A small gearcase drives the brush roller of a cleaning robot, and this part closes its open side and steadies its shafts. Datum: the output axis on the case's back face; x toward the motor, z toward the cover, in mm. The case's rim lies at z 10.4 and wraps round radii of 9.2 at the output, 12.7 at the motor (48.3, 0) and 2.6 at the screws (24.3, ±14.1). A third 2.2 mm screw is at (58.2, 0). The nylon output gear ends at z 9.7, then has a 6 mm journal up to z 12. Steel pins of 2 mm stand at x 17.2 and 32.8 and end at z 12.6. The idler on the first also ends at z 9.7, and the gear on the second at z 10. The output turns at 1,350 rpm and sees 14 N of tooth force in a jam. Dust must stay out; one per robot, 60,000 a year.

The journal runs directly in this cover, so it is moulded in acetal, which slides well on nylon without grease or a separate bush. The plate is 1.6 mm thick and flush with the rim all round.

The output's hole is 6.2 mm. A ring round it reaches down to z 9.85, which lengthens the bearing to about 2.1 mm and keeps the gear from wandering. A similar pad holds the idler. A hole right through the plate would leave an open gap of 0.1 mm round the journal, where fine dust can enter. So an outside boss of 8.4 mm, up to z 13.4 like those of the pins, closes the hole, which ends blind at z 12.4, 0.4 mm clear of the journal's end.

The pins end above the plate's outer face, so two outside bosses enclose their tips in blind holes; the pins can't creep out and dust can't enter beside them. One pin has a round hole of 2.05 mm, the other a slot 0.5 mm longer, along the line between them. Moulding shrinkage then can't force the pins together, yet both stay located across that line, and the tooth loads don't bend them as free cantilevers.

The model, in OpenSCAD:

```openscad
// Roller gear cover.

$fn = 96;

THIN = 1.6;
DRAFT = 0.6;
CLEAR = 2.5;
PIN_D = 2;
PINION = [0.5, 12, 0.3];
FIRST = [0.5, 50, -0.3];
THIRD_PINION = [0.8, 12, 0.3];
IDLER_TEETH = [0.8, 27, -0.3];
SOCKET_TEETH = [0.8, 16, 0.3];
COARSE_W = 4;
HEAD_PIN_L = 12;
PIN_FLOOR = 0.6;
// a cover has a hole for one pin, and a slot along their line for the one that stands deeper in the case
PIN_SEAT = PIN_D + 0.05;
PIN_SLOT = 0.5;
eps = 0.01;

function centres(a, b) = a[0] * (a[1] + b[1]) / 2;

HEAD_IDLER = centres(SOCKET_TEETH, IDLER_TEETH);
HEAD_SECOND = HEAD_IDLER + centres(IDLER_TEETH, THIRD_PINION);
HEAD_MOTOR = HEAD_SECOND + centres(PINION, FIRST);
HEAD_H = 10.4;
HEAD_COVER_SCREWS = [[24.3, -14.1], [24.3, 14.1], [58.2, 0]];
IDLER_LEVEL = 5.7;

// The outline of a band round circles [x, y, r].
module band(circles, more = 0) {
    hull()
        for (c = circles)
            translate([c[0], c[1]]) circle(r = c[2] + more);
}

module holes(places, d, start, end) {
    for (p = places)
        translate([p[0], p[1], start]) cylinder(d = d, h = end - start);
}

// A boss under the plate, down to the idler's top.
module lower_pad(x, d) {
    bottom = IDLER_LEVEL + COARSE_W + 0.15;
    translate([x, 0, bottom]) cylinder(d = d, h = HEAD_H - bottom + eps);
}

// A boss on the plate that has diameter d at its foot and narrows upward.
module upper_pad(x, d) {
    foot = HEAD_H + THIN;
    top = HEAD_H + 3;
    translate([x, 0, foot - eps])
        cylinder(
            h = top - foot + eps,
            r1 = d / 2 + eps * tan(DRAFT),
            r2 = d / 2 - (top - foot) * tan(DRAFT)
        );
}

// A cover's hole and slot for the tips of two gear pins.
module pin_seats(fixed, free, start, end) {
    holes([[fixed, 0]], PIN_SEAT, start, end);
    hull()
        holes([[free - PIN_SLOT / 2, 0], [free + PIN_SLOT / 2, 0]], PIN_SEAT, start, end);
}

module head_outline(more = 0) {
    band([
        [0, 0, 9.3],
        [HEAD_COVER_SCREWS[0][0], HEAD_COVER_SCREWS[0][1], 2.7],
        [HEAD_MOTOR, 0, 12.8],
        [HEAD_COVER_SCREWS[1][0], HEAD_COVER_SCREWS[1][1], 2.7]
    ], more);
}

module cover() {
    difference() {
        union() {
            translate([0, 0, HEAD_H]) linear_extrude(THIN) head_outline(-0.1);
            lower_pad(0, 9);
            lower_pad(HEAD_IDLER, 4.6);
            upper_pad(HEAD_IDLER, 4.6);
            upper_pad(HEAD_SECOND, 4.6);
            upper_pad(0, 8.4);  // shuts dust out of the output's bearing
        }
        pin_seats(HEAD_SECOND, HEAD_IDLER, 0, PIN_FLOOR + HEAD_PIN_L + 0.05);
        holes([[0, 0]], 6.2, 0, HEAD_H + THIN + 0.4);  // blind, clear of the journal's end
        holes(HEAD_COVER_SCREWS, CLEAR, 0, HEAD_H + THIN + eps);
    }
}

cover();
```
